Needed: a soft pad for the rail ends of a take-out robot, where a ball block may run into a metal stop. Heights are measured from the rail's seat.

1. It is fixed to a flat stop face, 40 mm wide and 26 mm high, just beyond the rail's useful travel.
2. The rail runs on through the pad's place. The larger size is 20 mm wide and 17.5 mm high, the smaller 15 x 15.
3. The block's end strikes it from about 4.5 mm of height to above 26 mm, over 42 mm of width on the larger rail and 32 mm on the smaller.
4. Energy: up to 8 J a pad. Where a heavier arm brings 16 J, two pads sit one behind the other.
5. Oil mist and grease from the rails; rare blows, but it must still work after years.
6. 1,200 a year, at very low cost.

Grease and oil mist rule out natural rubber, so the pad is NBR. It has the same section all through, and a steel-rule die cuts it from 12 mm strip: the die is cheap and each pad takes one stroke.

The outline is a saddle. It is 40 mm wide and reaches from 1 to 26 mm above the seat, so it covers the stop's face without dragging on the seat. A notch 21 mm wide and up to 18 mm high lets it straddle the larger rail with 0.5 mm to spare all round, and the smaller rail fits as well. That leaves two legs of 9.5 mm and a bridge of 8 mm.

The smaller block strikes only about 420 mm² of it, so 5 cm³ of rubber takes up to 8 J, or 1.6 J in each cm³. Drop tests have to confirm that figure. Flat faces let two pads be glued together for the heavier arm.

CAD program (build123d, mm):

```python
"""Stop buffer."""

from types import SimpleNamespace as Sizes
from build123d import *

GUIDE_20 = Sizes(size=20, w=20, h=17.5, waist=14.6, screw=5, hole=6, head=9.5, sink=8.5, top=30, gap=4.6,
                 block_w=44, block_l=77.5, steel_l=50.5, bolts=(36, 32), deep=6, kg_m=2.21, grams=300, kn=17.8)
STOP = (32, 40, 26)
STOP_PAD = 12
WAYS = {"+X": (1, 0, 0), "-X": (-1, 0, 0), "+Y": (0, 1, 0), "-Y": (0, -1, 0), "+Z": (0, 0, 1), "-Z": (0, 0, -1)}
CUT = Mode.SUBTRACT


def pair(apart, middle=0):
    return middle - apart / 2, middle + apart / 2


def outline(points):
    """A polygon; a third number rounds that corner."""
    with BuildSketch() as sketch:
        Polygon(*[p[:2] for p in points], align=None)
        for p in points:
            if len(p) > 2 and p[2]:
                fillet(sketch.vertices().sort_by_distance((*p[:2], 0))[0], p[2])
    return sketch.sketch


def oblong(us, vs, r=0):
    (u0, u1), (v0, v1) = sorted(us), sorted(vs)
    return outline([(u0, v0, r), (u1, v0, r), (u1, v1, r), (u0, v1, r)])


def across(axis, level):
    """The sketch plane square to an axis: (y, z) across X, (x, z) across Y, (x, y) across Z."""
    return {"X": Plane.YZ.offset(level), "Y": Plane.XZ.offset(-level), "Z": Plane.XY.offset(level)}[axis]


def prism(sketch, axis, span, mode=Mode.ADD):
    extrude(across(axis, min(span)) * sketch, abs(span[1] - span[0]), dir=WAYS["+" + axis], mode=mode)


with BuildPart() as pad:
    prism(oblong(pair(STOP[1]), (1, STOP[2]), 2), "X", (-STOP_PAD, 0))
    prism(oblong(pair(GUIDE_20.w + 1), (-2, GUIDE_20.h + 0.5), 1), "X", (-STOP_PAD, 0), CUT)

result = pad.part
```
